The hinge of a truck's steering tiller has steel cheeks, stops and sensors that could pinch fingers. Cover it.

Origin on the hinge axis; x points away from the truck, z up.

- The cheeks' outer faces are at y = ±46.5. Each has M4 threads at x = -8 and 18, z = -32. A steel plate already closes the front at x = -20.
- The base plate under them reaches y = ±48.5 and x = 40. Sensor screws behind the stop reach x = 39.
- Hinge screws with 18 mm heads stick out to y = ±56 and are fitted after the cover.
- The arm with its lugs is 80 mm wide. It swings from upright down to 85° toward +x, where its underside is 16 mm below the axis at x = 50.
- The hinge turns 90° each way. A hood stands 63 mm from the turning axis on the truck side, and an apron 63 mm below the origin.

Hands and knees will knock it. 200 a year.

A mould for 200 covers a year would cost more than it saves, so I print this in PA12 powder. The process also allows inner bosses and round corners without draft. PA12 is tough enough for knocks at a 2.5 mm wall.

The cowl is a shell, 104 mm wide, open at the front and below, so it slides on from behind. Inside it clears the base plate by 1 mm a side. As it turns, the front edges of its flanks pass 56 mm from the turning axis (√(52² + 20²)), against the hood's 63, and its lower edge is 4 mm above the apron.

An 83 mm wide opening runs from z = -47, level with the base plate's top, up over the top. It leaves 1.5 mm beside the arm's lugs and 31 mm under the lowered arm: 25 for a finger, and 6 for four layers of the bellows described below. An edge at z = -24 would leave only 8. The strip under the opening is 12 mm high; a knee can bend it in by 7.5 mm before the base plate behind it takes the knock.

The cowl alone doesn't keep fingers out: through the opening they reach both stops, where the arm closes to nothing. So a rubber bellows closes the opening, from its rim and the steel front plate to the arm above its lugs. As the arm nears a stop, the folds on that side pack together and hold a finger off. The cowl must not be used without it.

I ask the tiller arm's designer for this bellows, dipped in chloroprene rubber 1.5 mm thick, which takes a former but no mould. From a band 105 mm up the arm it must span 45 to 133 mm in front and 67 to 155 mm behind. At the front and sides its folds must stay within 58 mm of the turning axis, against the hood's 63. It may resist the swing with 1 N m at most, so that the gas spring still raises the arm. It goes over the arm before the handle does. Its foot is a 10 mm lip, glued on outside once the cowl is screwed down; wrapped round the edges, it would rub on the lugs and keep the arm off its upper stop.

Four bosses, 11 mm across, reach inward to the cheeks, so the M4 screws clamp solid plastic and don't bend the wall. Holes of 21 mm let the hinge screws' heads in afterwards. The outer edges are rounded at 10 mm for hands.

The model, in OpenSCAD:

```openscad
// Tiller cowl. Covers the clevis's flanks and foot, and is open where the arm swings; a rubber bellows, a piece of its own, closes the opening. Origin on the hinge.

$fn = 96;
eps = 0.01;

HINGE_Z = 365;
CLEVIS_Z = 318;
COWL_Y = 52;
COWL_T = 2.5;
COWL_SCREWS = [[-8, -32], [18, -32]];  // x, z
CLEVIS_Y = 40.5;
CLEVIS_T = 6;
CLEVIS_DROP = CLEVIS_Z - HINGE_Z;
cheek = CLEVIS_Y + CLEVIS_T;
ARC_STEPS = 16;

function unit(v) = v / norm(v);

// The points of the arc that rounds corner p, between its neighbours a and b, counterclockwise.
function arc(a, p, b, r) =
    let (
        u = unit(a - p),
        v = unit(b - p),
        half = acos(u * v) / 2,
        centre = p + unit(u + v) * r / sin(half),
        first = p + u * r / tan(half) - centre,
        start = atan2(first[1], first[0]),
        sweep = 180 - 2 * half
    )
    [for (i = [0 : ARC_STEPS])
        let (t = start + sweep * i / ARC_STEPS)
        centre + r * [cos(t), sin(t)]];

function xy(c) = [c[0], c[1]];

// A polygon; a third number rounds that corner.
module outline(corners) {
    n = len(corners);
    polygon([for (i = [0 : n - 1])
        let (c = corners[i])
        each len(c) > 2
            ? arc(xy(corners[(i + n - 1) % n]), xy(c), xy(corners[(i + 1) % n]), c[2])
            : [c]]);
}

module cowl_form(inset) {
    r = 10 - inset;  // rounds the edges of both flanks
    hull()
        for (i = [0 : ARC_STEPS]) {
            a = 90 * i / ARC_STEPS;
            rotate([90, 0, 0])
                linear_extrude(height = 2 * (COWL_Y - inset - r * (1 - sin(a))), center = true)
                    offset(delta = -r * (1 - cos(a)))
                        outline([
                            [-60, -90],
                            [50 - inset, -90],
                            [50 - inset, -25, 90 - inset],
                            [37 - inset, 43 - inset, 24 - inset],
                            [-13, 68 - inset, 20 - inset],
                            [-60, 68 - inset]
                        ]);
        }
}

module shell() {
    difference() {
        intersection() {
            cowl_form(0);
            translate([-20, -COWL_Y - 1, CLEVIS_DROP - 12])
                cube([80, 2 * COWL_Y + 2, 80 - CLEVIS_DROP + 12]);
        }
        cowl_form(COWL_T);
        // leaves room for a finger and the bellows under the lowered arm
        translate([-30, 0, 0])
            rotate([90, 0, 90])
                linear_extrude(height = 90)
                    offset(r = 6) offset(delta = -6)
                        translate([-CLEVIS_Y - 1, CLEVIS_DROP])
                            square([2 * CLEVIS_Y + 2, 90 - CLEVIS_DROP]);
    }
}

module hole(diameter) {
    rotate([90, 0, 0])
        cylinder(d = diameter, h = 2 * (COWL_Y + eps), center = true);
}

difference() {
    union() {
        shell();
        for (p = COWL_SCREWS, start = [-COWL_Y, cheek])
            translate([p[0], start, p[1]])
                rotate([-90, 0, 0])
                    cylinder(d = 11, h = COWL_Y - cheek);
    }
    for (p = COWL_SCREWS)
        translate([p[0], 0, p[1]])
            hole(4.5);
    hole(21);
}
```
